An underwater vehicle of up to 1,000 kg is lifted by one column, which is welded upright on a 100 mm wide aluminium beam and passes through a 180 mm well in a float 380 mm high. Measured from the beam's top, a 20 mm cross pin lies at 425 mm, in a wrapped bush of 23 mm outside diameter. A swinging link straddles the column's head there: its fork is 30.5 mm wide inside, its arms are rounded to 25 mm about the pin, and it turns through 150 degrees. The umbilical's termination swings on a second pin, square to the first and 95 mm further along the link. The load is 29.4 kN, leading up to 15 degrees off vertical. It works in sea water; 6 a year.

Side pull governs: 29.4 kN at 15 degrees puts 7.6 kN across the top. Square to the cross pin that is 3.2 kN m at the foot. Along the pin the link can't swing, so the pull acts at the second pin, 520 mm up, and makes 4.0 kN m. A 70 mm square bar of 6061 has a modulus of 57,200 mm3, so the foot sees up to 69 MPa in bending, or 89 when the pull runs diagonally, and 6 in tension. Softened by welding, 6061 yields at about 105 MPa, so the margin is slim: a tenth. The bar's corners still clear the well by 40 mm.

The head is milled, half from each side, to a 30 mm tongue for the 30.5 mm fork. It is rounded to 35 mm about the pin. Across the 23 mm bore, (70 - 23) x 30 mm carries the full load at 21 MPa.

The tongue begins 42 mm below the pin, which leaves 17 mm under the fork's arms. Fillets of 7.5 mm at its root spread the bending there and suit a 15 mm cutter. A pull along the pin bends the root with 7.6 kN x 137 mm, which is 99 MPa, and 14 in tension come on top; so far from the weld, 6061-T6 yields at 240.

One bar, sawn and milled, avoids a weld between column and eye. The bore is reamed for the pressed bush, with a lead-in at both sides.

The model, in CadQuery:

```python
"""Lift column."""

import cadquery as cq

LEAD = 0.5  # lead-in chamfer

COLUMN_W, COLUMN_T, COLUMN_EYE, COLUMN_NECK = 70, 30, 425, 42  # square bar with a tongue, whose eye stands so far above the frame
LINK_FILLET = 7.5
GIMBAL_SEAT = 23

tongue = (
    cq.Workplane("XZ", origin=(0, COLUMN_T / 2, 0))
    .moveTo(-COLUMN_W / 2, 0)
    .lineTo(COLUMN_W / 2, 0)
    .lineTo(COLUMN_W / 2, COLUMN_EYE)
    .threePointArc((0, COLUMN_EYE + COLUMN_W / 2), (-COLUMN_W / 2, COLUMN_EYE))
    .close()
    .moveTo(0, COLUMN_EYE)
    .circle(GIMBAL_SEAT / 2)
    .extrude(COLUMN_T)
    .edges(cq.selectors.RadiusNthSelector(0))
    .chamfer(LEAD)
)

column = (
    cq.Workplane("XY")
    .box(COLUMN_W, COLUMN_W, COLUMN_EYE - COLUMN_NECK, centered=(True, True, False))
    .union(tongue)
    .edges("|X")
    .filter(lambda e: abs(e.Center().y) < COLUMN_W / 2 - 1)
    .fillet(LINK_FILLET)
)

result = column
```
